Installers punch eight wires, 22 to 26 AWG with 0.8 to 1.0 mm insulation, into the back of a network jack with a 110-type tool that hits with 100 N, and this part guides the wires, holds them and closes the jack. Taking x back and z up from the centre of the jack's face, forks 2.4 wide and 0.4 thick stand on a board at x 18.6, at z ±5.7 and 1.9 and 4.75 to either side; their slots end at x 21.2 and their tips at x 24.8. The housing ends at x 20.4 and is 16.2 wide, with a pocket 14.0 wide from z -7.1 to 10.0 and a window in each 1.1 thick cheek, x 17.2 to 19.3 and 4.0 high, beside which the board is notched 1.15 deep. Solder joints rise 0.5 from the board, which must not rattle. Flame class is V0, the limit is x 32, and the volume is 1 million a year.

V0 polycarbonate is tough enough for the tool's blows and for barbs that snap. The mould has two halves that part under the shelves, without slides.

Each row has five posts with wire slots 0.7 wide at the bottom, which pinch even 0.8 insulation. Mouths 1.5 wide lead the wires in. The slots end level with a shelf at x 22.4, where the tool trims the wire; the wire then sits well down in the fork. The pockets for the forks narrow from 1.1 to 0.55 across the forks' thickness, which leads the tips in. A wire spreads the tines sideways, where the pockets end 2.44 wide, so the posts back the tips after 0.02 on each side.

The base stays 0.8 off the board to clear the solder. Four ribs with narrow crests take up the board's thickness, which varies by 10%. Ribs that reach only 0.04 past the face of a full 1.6 sit 0.12 clear of a board of 1.44, which rattles. So these reach 0.2 past it, to x 18.4, and crush on every board: by 0.04 at 1.44 and by 0.36 at 1.76. Their flanks slope at 25°, which leaves the crests 0.17 wide; at 30° the flanks would meet before x 18.4. A board of 1.76 also carries the forks' tips to x 24.96, and pockets that end at 24.9 would keep the block from seating. The pockets therefore run on to x 25.1, which still leaves the tips 0.09 when the block is pushed 0.05 further in, against the housing.

A barb on each side, 3.0 high and 0.55 proud, has a sloped front and a square catch. The rows stand 0.05 off the housing so that the barbs can pass their catches. A blow closes that gap and lands on the cheeks.

The model, in FreeCAD:

```python
"""Terminal block."""

from math import radians, tan
import FreeCAD as App
import Part
from FreeCAD import Vector

DRAFT = 0.5
SLOPE = tan(radians(DRAFT))
PLAY = 0.1
EDGE_R, CORNER_R = 0.2, 0.4
LAND = 0.3
LENGTH, REAR_W, REAR_H, WALL = 20.4, 16.2, 22.4, 1.1
WINDOW_X = 17.2
WINDOW_L = 2.1
POCKET_W, POCKET_TOP = REAR_W - 2 * WALL, 10.0
SEAT_Z = -7.1
BOARD_X = 17.0
BOARD_T = 1.6
BOARD_BACK = BOARD_X + BOARD_T
BLOCK_W, POST_L, ROW_Z, ROW_T = 15.7, 6.9, 5.7, 5.3
SHELF_L, SHELF_H = 2.0, 0.85  # the wire slots end level with the shelf, on which the tool trims the wire
WIRE_Y, WIRE_SLOT, MOUTH_W, MOUTH_L = (-4.75, -1.9, 1.9, 4.75), 0.7, 1.5, 0.7
BARB_H, BARB_OUT, BARB_T = 3.0, 0.55, 1.0
BARB_CATCH, BLOCK_X = WINDOW_X + WINDOW_L, LENGTH + 0.05  # the rows stand just off the housing, so that the barbs can pass their catches
BASE_X = BOARD_BACK + 0.8  # the base stands clear of the solder joints
RIB_Y, RIB_Z, RIB_W, RIB_L, CRUSH = 6.0, (-3.6, 8.4), 1.1, 2.2, 0.2  # the crests of four crush ribs reach any board from 1.44 to 1.76 and take up its thickness
IDC_W = 2.4
IDC_L = 6.2
IDC_ROOM = 0.04
PASSAGE_T, PASSAGE_MOUTH = 0.55, 1.1  # the block's passages are funnels that end over the forks' tips
IDC_PINS = ((1, 2, 8, 7), (3, 6, 5, 4))  # lower row, upper row
IDC_AT = {pin: (y, z) for row, z in zip(IDC_PINS, (-ROW_Z, ROW_Z)) for pin, y in zip(row, WIRE_Y)}


def along(x0, x1, width, z0, z1, y=0, taper=DRAFT):
    """A rectangle at x0 that narrows by its draft toward x1."""
    length = abs(x1 - x0)
    inset = length * tan(radians(taper))
    wedge = Part.makeWedge(
        -width / 2, 0, z0, z0 + inset, -width / 2 + inset,
        width / 2, length, z1, z1 - inset, width / 2 - inset,
    )
    angle = -90 if x1 > x0 else 90
    return wedge.rotated(Vector(0, 0, 0), Vector(0, 0, 1), angle).translated(Vector(x0, y, 0))


def rectangle(x, width, height):
    """A rectangular wire across the x axis."""
    y, z = width / 2, height / 2
    return Part.makePolygon([Vector(x, -y, -z), Vector(x, y, -z), Vector(x, y, z), Vector(x, -y, z), Vector(x, -y, -z)])


def prism(points, z, height):
    """A polygon of (x, y) points at z, extruded upward."""
    corners = [Vector(x, y, z) for x, y in points]
    return Part.Face(Part.makePolygon(corners + corners[:1])).extrude(Vector(0, 0, height))


def passages():
    """The eight pockets in the terminal block, which close on the forks toward their tips."""
    end = BOARD_BACK + IDC_L + 3 * PLAY  # a board of 1.76 carries the tips 0.16 further back
    mouth = rectangle(BASE_X, IDC_W + IDC_ROOM + 2 * (end - BASE_X) * SLOPE, PASSAGE_MOUTH)
    tip = rectangle(end, IDC_W + IDC_ROOM, PASSAGE_T)
    pocket = Part.makeLoft([mouth, tip], True)
    return [pocket.translated(Vector(0, y, z)) for y, z in IDC_AT.values()]


seat, end = LENGTH + SHELF_L, LENGTH + POST_L
side = POCKET_W / 2 - PLAY

# Upper row of posts on its shelf
block = along(BLOCK_X, end, BLOCK_W, ROW_Z - ROW_T / 2, ROW_Z + ROW_T / 2)
front = max(block.Faces, key=lambda face: face.CenterOfMass.x)
block = block.makeFillet(2 * EDGE_R, front.Edges)
block = block.fuse(along(BLOCK_X, seat, BLOCK_W, ROW_Z, ROW_Z + ROW_T / 2 + SHELF_H))

# Wire slots with flared mouths
throat = WIRE_SLOT / 2 + (end - seat) * SLOPE
half = [(seat, WIRE_SLOT / 2), (end - MOUTH_L, throat), (end, MOUTH_W / 2)]
slot = prism([(x, -y) for x, y in half] + half[::-1], 0, REAR_H)
for y in WIRE_Y:
    block = block.cut(slot.translated(Vector(0, y, 0)))
block = block.removeSplitter()
lower_row = block.mirror(Vector(0, 0, 0), Vector(0, 0, 1))

# Base, which enters the housing, and its crush ribs
bottom, top = SEAT_Z + PLAY, POCKET_TOP - PLAY
depth = BLOCK_X - BASE_X
base = along(BLOCK_X, BASE_X, 2 * side, bottom, top)
notch = Part.makeBox(depth, 2 * CORNER_R, 2 * CORNER_R, Vector(-depth, 0, 0))
corner = Part.makeCone(CORNER_R, CORNER_R - depth * SLOPE, depth, Vector(0, 0, 0), Vector(0, 0, 1), 90)
corner = corner.rotated(Vector(0, 0, 0), Vector(0, 1, 0), -90)
corner_y, low_z, high_z = side - CORNER_R, bottom + CORNER_R, top - CORNER_R
for angle, y, z in ((0, corner_y, high_z), (90, -corner_y, high_z), (180, -corner_y, low_z), (270, corner_y, low_z)):
    center = Vector(BLOCK_X, y, z)
    base = base.cut(notch.rotated(Vector(0, 0, 0), Vector(1, 0, 0), angle).translated(center))
    base = base.fuse(corner.rotated(Vector(0, 0, 0), Vector(1, 0, 0), angle).translated(center))
base = base.removeSplitter()
ribs = [
    along(BASE_X, BOARD_BACK - CRUSH, RIB_W, z - RIB_L / 2, z + RIB_L / 2, y, 25)
    for z in RIB_Z
    for y in (-RIB_Y, RIB_Y)
]

# Barbs
start = WINDOW_X + 2 * PLAY
barb = prism(
    [(start, side - BARB_T), (BLOCK_X, side - BARB_T), (BLOCK_X, side), (BARB_CATCH, side), (BARB_CATCH, side + BARB_OUT),
     (BARB_CATCH - LAND, side + BARB_OUT), (start, side - PLAY)],
    -BARB_H / 2,
    BARB_H,
)
barbs = [barb, barb.mirror(Vector(0, 0, 0), Vector(0, 1, 0))]

block = block.multiFuse([lower_row, base] + ribs + barbs).removeSplitter()

for passage in passages():
    block = block.cut(passage)

result = block
Part.show(result)
```
